A tool changer and a robot flange both have a recess where they meet, so neither centres the other. A loose ring has to bridge them. Datum: the joint face.
- Changer: 25 H7 recess, 4 mm deep, flat floor
- Flange: 25 H7 recess, at least 4 mm deep
- A small bonded fork lies just under the changer's floor, its corners 11 mm from the axis; the ring should keep it from dropping out if the bond fails
- Removable by hand, for flanges that have a spigot of their own
- Screws and a dowel carry the loads; the ring only centres
- 800 a year, at low cost

Only the outside diameter needs accuracy, so I start from S355 precision tube, turn it in one chucking and grind the outside to 25 g6, which is 24.980 to 24.993 mm. As the screws and dowel carry the loads, hardening would add cost for nothing.

The length of 7.5 mm fills the 4 mm recess and puts 3.5 mm into the flange, 0.5 mm short of the shallowest one, so the joint still closes.

The bore of 21 mm comes from the fork. Its corners are 11 mm from the axis, and the ring's inner edge is at 10.5 mm, so it covers them. A thinner ring with a bore of 23 mm would let the fork out. The outer edges have 0.5 mm chamfers for fitting by hand.

The model, in FreeCAD:

```python
"""Centring collar. z = 0 is its end on the changer's recess floor; the joint face is at z = 4."""

import FreeCAD as App
import Part
from FreeCAD import Vector

LEAD_IN = 0.5  # chamfer on both outer edges
RECESS_D = 25  # H7
COLLAR_D = RECESS_D - 0.02  # g6: bridges this recess and the flange's 25 H7, and comes out for a flange with a spigot
COLLAR_BORE = 21
COLLAR_L = 7.5

collar = Part.makeCylinder(COLLAR_D / 2, COLLAR_L)
rims = [e for e in collar.Edges if isinstance(e.Curve, Part.Circle)]
collar = collar.makeChamfer(LEAD_IN, rims)
collar = collar.cut(Part.makeCylinder(COLLAR_BORE / 2, COLLAR_L))

result = collar
Part.show(result)
```
